At the head of the hollow rod that moves the contacts of an SF6 breaker's pole, one part shall hold the blast cylinder on the rod, carry the sleeve of arcing fingers, and pass the arc's current between them. Measured up from the cylinder's partition, the rod has an M24 x 1.5 thread to 14 mm and a plain 19.5 mm nose to 26 mm; the finger sleeve, 27 mm outside and 23 mm inside, stands at 27 mm; a PTFE hood starts at 18 mm with a snap bead of 29 mm bore, 2 mm high, under a 30 mm recess; and twelve 8 mm gas ports on a 43 mm circle must stay open. The thread has to keep 12 kN through 6,000 operations, 31.5 kA pass briefly at a fault, hot gas leaves through the middle, and we need 900 a year.

Clamping force, current and heat all meet here, so I choose CuCr1Zr: it conducts nearly like copper, but is hard enough for a thread. It is turned from age-hardened bar.

The lower part is a nut with 14 mm of M24 x 1.5. The 12 kN shear its thread with about 12,000 / (π x 24 x 14 x 0.75) = 15 MPa. It is 33 mm across, because the gas ports begin at 35 mm, and has two flats at 30 mm for a spanner.

Above the nut, a 29 mm groove and a 30 mm neck hold the hood's bead. An M5 set screw in the neck, at 23.5 mm, bites on the rod's nose and stops the nut from turning back. The hood then covers the screw, so it can't fall into the contacts.

At the top, a cup of 27.1 mm, 4 mm deep, centres the finger sleeve with a 0.05 mm gap for braze. Silver braze melts above 600 °C, and CuCr1Zr softens from about 500 °C. So the cup is heated by induction, with the foot on a mandrel that chills the M24 thread and keeps it hard.

CAD program (OpenSCAD, mm):

```openscad
// Tulip foot. Carries the tulip, and is the nut that holds the puffer cylinder.
// The hood snaps in under the neck, and keeps the set screw in.

$fn = 96;

EDGE = 0.5;  // chamfer on machined edges
THREAD_PITCH = 1.5;
LOCK_SCREW = 5;  // ISO 4026
PUFFER_D = 100;
ROD_THREAD = 24;
TULIP_T = 2;
TULIP_D = 33;
TULIP_BORE = 23;
TULIP_SOCKET = 17;
TULIP_FLATS = 30;
TULIP_NECK = [30, 29];  // diameter, top
TULIP_LOCK_Z = 23.5;
ROD_NOSE = 19.5;
HOOD_Z = 18;
HOOD_BORE = 29;
HOOD_BEAD = 2;
// the tulip stands in a cup in its foot
TULIP_SEAT = 27;
TULIP_FOOT_H = 31;
BRAZE_GAP = 0.05;
eps = 0.01;

// Two flats on a round piece, square to y.
module two_flats(across, start, end) {
    for (side = [-1, 1])
        translate([-30, side * (across / 2 + 10) - 10, start - eps])
            cube([60, 20, end - start + 2 * eps]);
}

// For the set screw that locks the nut on the rod.
module lock_hole(z) {
    translate([0, 0, z])
        rotate([0, -90, 0])
            cylinder(d = LOCK_SCREW, h = PUFFER_D / 2);
}

cup = TULIP_BORE / 2 + TULIP_T + BRAZE_GAP;
groove = HOOD_BORE / 2;
nose = ROD_NOSE / 2 + 0.25;
neck = TULIP_NECK[0] / 2;
barb = HOOD_Z + HOOD_BEAD;
thread = ROD_THREAD / 2;

// The groove that the thread runs out in: two pitches wide.
relief_r = (ROD_THREAD + 1) / 2;
relief_z = TULIP_SOCKET - 2 * THREAD_PITCH;

difference() {
    rotate_extrude()
        polygon([
            [thread + EDGE, 0],
            [TULIP_D / 2, 0],
            [TULIP_D / 2, HOOD_Z],
            [groove, HOOD_Z],
            [groove, barb],
            [neck, barb],
            [neck, TULIP_NECK[1]],
            [groove, TULIP_FOOT_H],
            [cup, TULIP_FOOT_H],
            [cup, TULIP_SEAT],
            [nose, TULIP_SEAT],
            [nose, TULIP_SOCKET],
            [relief_r, TULIP_SOCKET],
            [relief_r, relief_z],
            [thread, relief_z],
            [thread, EDGE]
        ]);
    two_flats(TULIP_FLATS, 0, HOOD_Z);
    lock_hole(TULIP_LOCK_Z);
}
```
